- Scrubs pool floor and walls, and turns with a roller core.
- Core: 57 mm diameter, 157 mm long, with two opposite keys 5 mm wide that measure 59 mm across.
- The floor is 47 mm from the axis.
- A foam ring, 58 mm wide with a bore of 85 mm, slides over the brush from one end and must be held by it. It starts 84 mm from the other end.
- Torque up to 2.2 N m, both ways, at 54 rpm.
- Must not scratch liner or tile. It meets steps, grit and chlorinated water.
- A dealer must be able to pull it off.
- Yearly need: 48,000.

I mould a soft sleeve in TPE. Its bore is 56.4 mm, so it grips the 57 mm core, and two grooves take the keys, which carry the torque.

Ten fins run the whole length and reach a radius of 46.9 mm, almost to the floor. They taper from 2.1 to 1.1 mm so that they bend near the tip. Three slits cut them down to a radius of 35 mm, at 35, 82 and 144 mm from the end that the ring's 84 mm is measured from, so that each fin can bend in three lengths over uneven ground, of about 34, 46 and 10 mm. Two slits, 35 mm from each end, would not do: the foam ring covers 84 to 142 mm and would hide the one at 120 mm, and the fins folded under it would drag down their free parts on both sides. So a slit stands on either side of the ring, 1.4 mm clear of it, because the ring is soft and is pushed into place by hand. These two slits also show where it belongs; it goes on from the end that is nearer to them.

Between the fins stand 90 short flaps, slanted by 42° in alternate directions. They end at 44 mm radius. The foam ring's bore is 42.5 mm in radius, so their tips press 1.5 mm into it and hold it, while the fins fold under it.

Five slides part at every second fin, round a mandrel, and the fin in the middle of each slide draws straight. The flaps stand 18° off the pull and are undercut, but soft enough to strip out.

The part in build123d (millimetres):

```python
"""Brush. Long fins with slanted flaps between them."""

from build123d import *

FINE = 0.6
ROLLER_Z = 47
CORE_D = 57
CORE_KEY = 5
BRUSH_L, BRUSH_BASE_R, BRUSH_R, BRUSH_ROWS, BRUSH_GRIP = 155, 31, ROLLER_Z, 10, 0.3
FIN_T, FLAP_PITCH, FLAP_W, FLAP_R, FLAP_SLANT = 1.6, 17, 15, 44, 42
SLITS, SLIT_W, SLIT_R = (35, 82, 144), 1.2, 35  # the last two flank the foam ring, at 84 to 142, and leave each fin three free lengths


def pad(length, width, z0, z1, radius=0, draft=FINE):
    """A rib, pad or pocket: length by width at z0, narrowing toward z1."""
    with BuildPart() as part:
        with BuildSketch(Plane((0, 0, z0), x_dir=(1, 0, 0), z_dir=(0, 0, z1 - z0))):
            RectangleRounded(length, width, radius) if radius else Rectangle(length, width)
        extrude(amount=abs(z1 - z0), taper=draft)
    return part.part


count = int(BRUSH_L / FLAP_PITCH)
with BuildPart() as brush:
    with BuildSketch():
        Circle(BRUSH_BASE_R)
        with PolarLocations(0, BRUSH_ROWS):
            Polygon((BRUSH_BASE_R - 1, -FIN_T * 0.65), (BRUSH_R - 0.1, -FIN_T * 0.35), (BRUSH_R - 0.1, FIN_T * 0.35), (BRUSH_BASE_R - 1, FIN_T * 0.65), align=None)
    extrude(amount=BRUSH_L)
    with BuildSketch(Plane.XZ):
        with Locations(*[(SLIT_R, z) for z in SLITS]):
            Rectangle(BRUSH_R, SLIT_W, align=(Align.MIN, Align.CENTER))
    revolve(axis=Axis.Z, mode=Mode.SUBTRACT)
    flap = pad(FLAP_W, FIN_T + 0.2, BRUSH_BASE_R - 1.5, FLAP_R, draft=1.5)
    add([Rot(0, 0, (row + 0.5) * 360 / BRUSH_ROWS) * Pos(0, 0, BRUSH_L / 2 + (k - (count - 1) / 2) * FLAP_PITCH) * Rot(0, 90, 0) * Rot(0, 0, FLAP_SLANT * (-1) ** (k + row)) * flap
         for row in range(BRUSH_ROWS) for k in range(count)])
    with BuildSketch():
        Circle(CORE_D / 2 - BRUSH_GRIP)
        Rectangle(CORE_D + 2, CORE_KEY)
    extrude(amount=BRUSH_L, mode=Mode.SUBTRACT)

result = brush.part
```
